On each side of the aircraft this member joins the front and rear legs, and carries two cross bars with the fuel cans and the cargo.

Zero is the ground under the aircraft's centre; x points to the side, y aft, z up. The rear leg is a 22 mm aluminium tube whose axis runs from (110, 148, 500) to (299, 380, 112). The front leg mirrors it in y. The part will be welded to both.

The bars are bolted on with upright M5 screws at x 203, through saddle washers cut for an 18 mm round whose axis is at z 204. On both sides of the aircraft they sit at y −58 and 108. On the left the part is fitted turned by 180 degrees about z, and one part number must serve both. A fuel can's inner face stands at x 228, from y −168 to 235.

A 3 g landing puts 350 N on the part, shared by its two bolts. 200 a year.

The saddles ask for an 18 mm round, and welding to aluminium legs asks for a weldable alloy: 6061 tube with a 2 mm wall.

The middle runs level at x 203, z 204. At that height the legs have already spread to x 254, past the can's inner face. So each end bends up at a 60 mm radius and meets its leg at z 287, where the leg is at x 214. The rail lies in one plane, which leans outward 7.3 degrees from upright, and stays clear of the can. The upright holes are therefore drilled 7.3 degrees off the plane of the bends. The ends are coped to the 22 mm legs for a close weld.

Four upright 5.5 mm holes, at y ±58 and ±108, let the same rail serve left and right. They are also the weak spot. With the ends taken as free, 350 N gives about 35 N m there, or 170 MPa over the 207 mm³ that a hole leaves. That is well under the yield of aged 6061.

The tube is bent soft, then aged, drilled and coped.

The model, in CadQuery:

```python
"""Gear rail."""

import math
import cadquery as cq

CLEAR = {3: 3.4, 4: 4.5, 5: 5.5, 6: 6.6}  # ISO 273 medium
SIDES = (1, -1)
ARM_STEP = 60
ROOT_SCREW_X = 183
ROOT_SCREW_Y = 21
LEG_D = 22
LEG_X = ROOT_SCREW_X * math.cos(math.radians(ARM_STEP)) + ROOT_SCREW_Y * math.sin(math.radians(ARM_STEP))
LEG_Y = ROOT_SCREW_X * math.sin(math.radians(ARM_STEP)) - ROOT_SCREW_Y * math.cos(math.radians(ARM_STEP))
HIP = (LEG_X, LEG_Y, 500)
KNEE = (299, 380, 112)
RAIL_D, RAIL_WALL, RAIL_BEND, RAIL_JOINT_Z, RAIL_KNEE = 18, 2, 60, 287, (203, 180, 204)
BAR_YS = (-58, 108)


def both_ends(half):
    return [cq.Vector(p.x, -p.y, p.z) for p in half] + half[::-1]


def bent_tube(points, d, wall, r):
    path = cq.Wire.makePolygon(points).fillet(r)
    return (
        cq.Workplane(cq.Plane(origin=points[0], normal=points[1] - points[0]))
        .circle(d / 2)
        .circle(d / 2 - wall)
        .sweep(cq.Workplane(obj=path))
    )


LEG_WAY = (cq.Vector(KNEE) - cq.Vector(HIP)).normalized()
RAIL_JOINT = cq.Vector(HIP) + LEG_WAY * ((RAIL_JOINT_Z - HIP[2]) / LEG_WAY.z)
RAIL_PATH = both_ends([RAIL_JOINT + (cq.Vector(RAIL_KNEE) - RAIL_JOINT).normalized() * 3, cq.Vector(RAIL_KNEE)])

bar_holes = (
    cq.Workplane("XY", origin=(RAIL_KNEE[0], 0, RAIL_KNEE[2] + RAIL_D / 2))
    .pushPoints([(0, s * y) for y in BAR_YS for s in SIDES])
    .circle(CLEAR[5] / 2)
    .extrude(-RAIL_D)
)
leg = cq.Workplane(obj=cq.Solid.makeCylinder(LEG_D / 2, 30, RAIL_JOINT - LEG_WAY * 15, LEG_WAY))

rail = (
    bent_tube(RAIL_PATH, RAIL_D, RAIL_WALL, RAIL_BEND)
    .cut(bar_holes)
    .cut(leg)
    .cut(leg.mirror("XZ"))
)

result = rail
```
